A drone's welded landing gear has two level upper cross rungs, one in front and one behind. Please design the member that ties them together; it sits 120 mm to each side of the middle, so we need 800 a year for 400 aircraft.

The rungs are parallel round aluminium tubes, 22 mm outside with a 1.5 mm wall, at the same height. Their axes are 399.8 mm apart, and your part meets both square. When a skid catches on landing, the rungs are pushed together or apart. Allow 550 N along the part either way, which is a little over the loaded aircraft's whole weight of 510 N. The gear is welded in a jig, then heat-treated and coated as one. It lives outdoors in spray.

A straight tube does this, welded at both ends. I use 6061 in the rungs' own size, 22 × 1.5 mm, so both sides of each weld take the heat alike. The section is 97 mm², so 550 N gives under 6 MPa; the wall is there for welding, not for strength. Ageing the finished gear wins back part of the strength that the welds' heat takes.

Each end is notched to fit round the 22 mm rung. Between equal tubes such a notch would run out into two feather-edged horns at the rung's axis, which would burn away under the torch. So the tube is sawn off 4.5 mm short of each axis, 390.8 mm long overall, and the weld fills the last millimetre. Sawing, notching and drilling need no tool of their own.

The welds shut both ends, and without a vent the heated air inside would blow through the last of the weld as it closes. So the tube has a 3 mm hole through its lower wall at mid-length, drilled before welding. It goes into the jig with the hole facing down, which then stays open as a drain. The hole leaves 92 mm² of section, still under 6 MPa, with about three times that at the hole's edge.

CAD program (FreeCAD, mm):

```python
"""Tie rail. The origin is its middle: x runs along it, y up, and z along the level rungs."""

from math import cos, radians, tan

import FreeCAD as App
import Part
from FreeCAD import Vector

RAIL_X = 140
RAIL_Z = 545
LEG_LEAN = 18
LEG_SPLAY = 35
LEG_Y = 151
KNEE = 70
RUNG_D = 22
RUNG_WALL = 1.5
RUNG_Z = (412, 306)
X, Y, Z = Vector(1, 0, 0), Vector(0, 1, 0), Vector(0, 0, 1)


def slope(angle):
    return tan(radians(angle))


def leg_point(z):
    """Where a leg's centre line passes the height z."""
    down = (RAIL_Z - z) / cos(radians(LEG_LEAN))
    return RAIL_X + (RAIL_Z - z) * slope(LEG_LEAN), LEG_Y + (down - KNEE) * slope(LEG_SPLAY)


TIE_SETBACK = 4.5
VENT_D = 3
half = leg_point(RUNG_Z[0])[1]
mate_d = RUNG_D

end = half - TIE_SETBACK
rail = Part.makeCylinder(RUNG_D / 2, 2 * end, X * -end, X)
bore = Part.makeCylinder(RUNG_D / 2 - RUNG_WALL, 2 * half, X * -half, X)
mate = Part.makeCylinder(mate_d / 2, 60, Vector(half, 0, -30), Z)
other_mate = mate.rotated(Vector(0, 0, 0), Z, 180)
vent = Part.makeCylinder(VENT_D / 2, RUNG_D, Vector(0, 0, 0), -Y)  # through the lower wall: it vents the welds, then drains the tube

result = rail.cut(bore).cut(mate).cut(other_mate).cut(vent)
Part.show(result)
```
